- In a 2 kW spotlight, stops stray light at the rear vents while letting air through, and shades the two tilt brakes from the lamp.
- Datum: centre of the rear cover's inner face; x to the sides, y up, distances forward.
- Vents: slots within a 77 mm radius, in a raised middle of the cover. Its cavity is 7.6 mm deep and reaches a radius of 97 mm.
- Fixing points: three 4.1 mm holes in the cover at 112 mm radius, at 90, 210 and 330 degrees.
- The filament moves between 100 and 184 mm forward.
- Brakes: on the side walls, 105 mm forward at y = 0, within a 28 mm radius. Linings stand 250 °C.
- Side walls at x = ±118.5; screw heads inside them reach x = ±114, and screw ports x = ±112.
- The moving carriage stays within x = ±86.
- 1,500 a year.

One piece can do both jobs, because the vents and the brakes are all seen from the lamp. It is cut from 1 mm mild steel, bent twice and painted black with heat-proof paint.

A 176 mm disc lies over the vents. It overlaps them by 11 mm all round, so a direct ray that passes its edge goes on outward and misses the slots. Air goes round the edge into the 7.6 mm cavity. Three arms, 16 mm wide, reach out to the rivets.

Two wings fold forward at x = ±108.5, between the carriage and the screw ports. They are 130 mm high and reach 169 mm forward, so they shade the brakes over the lamp's whole travel. About 9 mm of air remains behind them. Each wing joins the plate by a neck only 50 mm wide, which leaves the rest of the disc's edge open to air.

CAD program (OpenSCAD, mm):

```openscad
// Light shield: x to the sides, y up, z backward, from the centre of the plate's front face, 1 mm forward of the cover's inner face.

$fn = 96;

SHIELD_T = 1;
SHIELD_D = 176;
SHIELD_ARM = 16;
SHIELD_RIVET_R = 112;

// wings of the light shield, between the lamp and the sides
LINER_X = 108.5;
LINER_L = 168;
LINER_W = 130;
LINER_NECK = 50;
WING_L = LINER_L - 3;

eps = 0.01;

// Section across the strip, with its two upper corners rounded
module strip_section(width, bottom, top, r) {
    hull() {
        for (side = [-1, 1])
            translate([side * (width / 2 - r), top - r])
                circle(r);
        translate([-width / 2, bottom])
            square([width, eps]);
    }
}

module strip(bend, thickness, width) {
    rotate([90, 0, 0])
        linear_extrude(width, center = true)
            difference() {
                strip_section(2 * LINER_X + thickness, -LINER_L, thickness, bend + thickness);
                strip_section(2 * LINER_X - thickness, -LINER_L - eps, 0, bend);
            }
}

module arm() {
    hull()
        for (x = [0, SHIELD_RIVET_R])
            translate([x, 0])
                circle(d = SHIELD_ARM);
}

module shield_plate() {
    linear_extrude(SHIELD_T)
        difference() {
            union() {
                circle(d = SHIELD_D, $fn = 360);
                for (angle = [90, 210, 330])
                    rotate(angle)
                        arm();
            }
            for (angle = [90, 210, 330])
                rotate(angle)
                    translate([SHIELD_RIVET_R, 0])
                        circle(d = 2 * 2.05);
        }
}

module wings() {
    for (x = [-LINER_X, LINER_X])
        translate([x - SHIELD_T / 2, -LINER_W / 2, -LINER_L])
            cube([SHIELD_T, LINER_W, WING_L]);
}

union() {
    shield_plate();
    strip(SHIELD_T, SHIELD_T, LINER_NECK);
    wings();
}
```
